In the nitrogen line of a load lock, gas leaves the regulator through a tee and must turn aside into a filter. The piece wanted joins the tee to the filter's screwed gland.

- Measured from the tee's end: the gland's end lies 27.7 mm ahead and 21.3 mm to the side. The gas has turned by 75° there.
- Tee and gland end in tube 6 mm outside and 4 mm inside, for butt welds. The welding head grips straight tube on each side of a joint.
- Nitrogen at 1 bar, or 3 bar if the regulator fails.
- The gas line stands free, so its own weight bends this piece: 1 N m at most, estimated and still to be tested.
- Clean inside; room air outside.
- Quantity: 100 a year.

The turn of 75° rules out a standard 90° elbow, so I bend it into 6 × 1 mm tube. This matches both weld ends, outside and in the bore, and needs only the two welds that join it to them.

The two directions cross 22 mm from each end. With a radius of 12 mm the bend uses 9.2 mm of that, and 12.8 mm stay straight on each side for the welding head. The gas gets a smooth turn without corners that could hold dirt.

316L suits orbital welding and clean nitrogen. Weight, not pressure, is what loads the wall. Even 3 bar gives just 0.3 × 4 / (2 × 1) = 0.6 MPa, while 1 N m on a section modulus of 17 mm³ gives 59 MPa. The steel yields at 170 MPa, so there is room for error in that estimate.

The model, in CadQuery:

```python
"""Filter bend."""

import math
import cadquery as cq

TUBE_D, TUBE_WALL = 6, 1
TUBE_BEND = 12
FILTER_BEND = 22
SUPPLY_LEAN, VALVE_LEAN = -4, 11  # lean of the regulator's and the filter's axes, in degrees; the gas turns by 90 less their difference


def sin(degrees):
    return math.sin(math.radians(degrees))


def cos(degrees):
    return math.cos(math.radians(degrees))


d = TUBE_D
wall = TUBE_WALL
radius = TUBE_BEND
rise = VALVE_LEAN - SUPPLY_LEAN  # degrees from +x toward +z, past the bend
setback = radius * math.tan(math.radians((90 - rise) / 2))  # from the corner to each end of the arc

path = (
    cq.Workplane("XZ")
    .moveTo(0, 0)
    .lineTo(0, FILTER_BEND - setback)
    .tangentArcPoint((setback * cos(rise), FILTER_BEND + setback * sin(rise)), relative=False)
    .lineTo(FILTER_BEND * cos(rise), FILTER_BEND + FILTER_BEND * sin(rise))
)

tube = cq.Workplane("XY").circle(d / 2).circle(d / 2 - wall).sweep(path)

result = tube
```
